On each side of a switch's hinge, a stack of small disc springs, 12.5 mm in diameter, pushes along an M6 bolt with a steady 650 N, and this part must pass that force to the outer face of a copper blade. Around the bolt the blade has a round pit, 21 mm across at its mouth and 0.5 mm deep, which must not be loaded; the blade's nearest edge is 15 mm from the bolt's axis, and the bolt has 5 mm of length to spare for the part. The cabinet is dry and indoors, the blades swing 75 degrees by hand, and 30,000 pieces are needed a year.

The small springs would drop into the pit, so their force has to be carried outwards to sound copper. A rim 25 mm in diameter lands 2 mm outside the pit's mouth all round and stays 2.5 mm inside the blade's nearest edge. It spreads the load to 650 N / (π × 25 mm) = 8.3 N per millimetre.

I make it a shallow cone of 1 mm strip, 2.6 mm high overall, because a flat washer of the same strip would bend much more across the pit. The middle is flat out to 13.5 mm, so the 12.5 mm springs stand level. A 6.6 mm bore clears the bolt.

The cone must keep its height under a load that never goes away, hence spring steel. It is blanked, coned and pierced while soft, then hardened and tempered. After zinc plating it is baked, since hydrogen left in hardened steel can crack it.

CAD program (FreeCAD, mm):

```python
"""Disc spring."""

import FreeCAD as App
import Part
from FreeCAD import Vector

CLEAR = {5: 5.5, 6: 6.6, 8: 9, 10: 11}  # clearance holes, ISO 273
DISH_D, DISH_FLAT, DISH_T, DISH_H = 25, 13.5, 1, 2.6  # the large disc spreads the hinge springs' force

bore, flat, rim = CLEAR[6] / 2, DISH_FLAT / 2, DISH_D / 2
profile = Part.makePolygon([
    Vector(bore, 0, DISH_H - DISH_T), Vector(flat, 0, DISH_H - DISH_T), Vector(rim, 0, 0),
    Vector(rim, 0, DISH_T), Vector(flat, 0, DISH_H), Vector(bore, 0, DISH_H),
    Vector(bore, 0, DISH_H - DISH_T)])
disc = Part.Face(profile).revolve(Vector(0, 0, 0), Vector(0, 0, 1), 360)

result = disc
Part.show(result)
```
